This is the repeating sheet of the stator core in a 1.5 kW, eight-pole servo motor. The core carries twelve coils, one on each tooth.

- The finished core is 53 mm long and sits in a frame bore of 110 mm.
- The rotor inside it is 60.0 mm across; keep at least 0.5 mm of air all round.
- Each coil has 104 turns of 0.56 mm wire. Slot insulation takes 1.15 mm from every wall.
- The winding needle needs a free way 2.2 mm wide between neighbouring coils, in from the bore.
- Expect up to 0.8 T at the bore, averaged over one tooth pitch, at 200 Hz and for short times 400 Hz.
- The core must hold together while it is wound, before it reaches the frame, and the winder must be able to find its angle.
- 630,000 sheets a year.

At 630,000 a year a progressive die is the natural process, in 0.5 mm M400-50A to limit eddy losses at 200 to 400 Hz. The rim is 109.95 mm for the 110 mm frame, and the 61.2 mm bore leaves 0.6 mm of air.

A tooth pitch at the bore is 16 mm, so 0.8 T there becomes 1.4 T in a tooth 9 mm wide. The yoke carries up to 58 % of that flux, because neighbouring teeth are 120° apart electrically, and is 5.3 mm deep at its thinnest, which gives 1.4 T. Half a slot has about 98 mm² for 26 mm² of copper; insulation and the needle's way take much of the rest. The slot mouth is 2.8 mm, 0.3 mm clear of the needle's way on each side.

Six half-sheared pegs, 2 mm across and 0.25 mm high, clinch each sheet to the next, so the core leaves the die as a pack. Every 106th sheet, a part of its own, has 2 mm holes in place of the pegs: it takes the last pegs and lets the next pack part from it. The pegs and the rim notch that gives the angle lie behind teeth, where the yoke is 7 mm deep.

CAD program (FreeCAD, mm):

```python
"""Stator lamination."""

import math
import FreeCAD as App
import Part
from FreeCAD import Vector

SHEET = 0.5
INTERLOCK_D, INTERLOCK_H = 2, 0.25  # half-sheared pegs, which the die clinches into the next sheet
STATOR_INTERLOCK_PCD, STATOR_INTERLOCKS, STATOR_NOTCH_R = 104, 6, 1.5  # the notch in the rim clocks the pack for winding and fitting
TEETH, TOOTH_W, SLOT_MOUTH = 12, 9, 2.8
STATOR_D, STATOR_BORE = 109.95, 61.2
SHOE_R, YOKE_R = 32.2, 48  # a tooth's body runs from SHOE_R to YOKE_R
HALF_PITCH = 180 / TEETH


def tan(degrees):
    return math.tan(math.radians(degrees))


def polar(radius, degrees):
    return radius * math.cos(math.radians(degrees)), radius * math.sin(math.radians(degrees))


def circle_of(pcd, count, start=0):
    return [polar(pcd / 2, start + 360 * k / count) for k in range(count)]


STATOR_INTERLOCK_XY = circle_of(STATOR_INTERLOCK_PCD, STATOR_INTERLOCKS, 360 / TEETH)


def slot_edge(x, gap):
    """Half width of a tooth's sector at x, gap short of the slot's middle."""
    return x * tan(HALF_PITCH) - gap / math.cos(math.radians(HALF_PITCH))


def across_slot(half):
    """Corners beside the tooth at 0 degrees that end in the slot's middle, and their mirror image beside the tooth at 30."""
    return half + [polar(math.hypot(x, y), 2 * HALF_PITCH - math.degrees(math.atan2(y, x))) for x, y in half[-2::-1]]


def slot_outline():
    """One slot, from its mouth in the bore round to its mouth."""
    inside = STATOR_BORE / 2 - 2
    side = TOOTH_W / 2
    return across_slot([
        (inside, slot_edge(inside, SLOT_MOUTH / 2)),
        (SHOE_R, slot_edge(SHOE_R, SLOT_MOUTH / 2)),
        (SHOE_R, side),
        (YOKE_R, side),
        (YOKE_R, slot_edge(YOKE_R, 0)),
    ])


def stator_blank():
    blank = Part.makeCylinder(STATOR_D / 2, SHEET)
    blank = blank.cut(Part.makeCylinder(STATOR_BORE / 2, SHEET))
    corners = [Vector(x, y, 0) for x, y in slot_outline()]
    slot = Part.Face(Part.makePolygon(corners + corners[:1])).extrude(Vector(0, 0, SHEET))
    for k in range(TEETH):
        blank = blank.cut(slot.rotated(Vector(0, 0, 0), Vector(0, 0, 1), 360 * k / TEETH))
    blank = blank.cut(Part.makeCylinder(STATOR_NOTCH_R, SHEET, Vector(STATOR_D / 2, 0, 0)))
    return blank.removeSplitter()


sheet = stator_blank()
points = STATOR_INTERLOCK_XY

pegs = [Part.makeCylinder(INTERLOCK_D / 2, INTERLOCK_H, Vector(x, y, SHEET)) for x, y in points]
sheet = sheet.multiFuse(pegs)
for x, y in points:
    sheet = sheet.cut(Part.makeCylinder(INTERLOCK_D / 2, INTERLOCK_H, Vector(x, y, 0)))

result = sheet.removeSplitter()
Part.show(result)
```
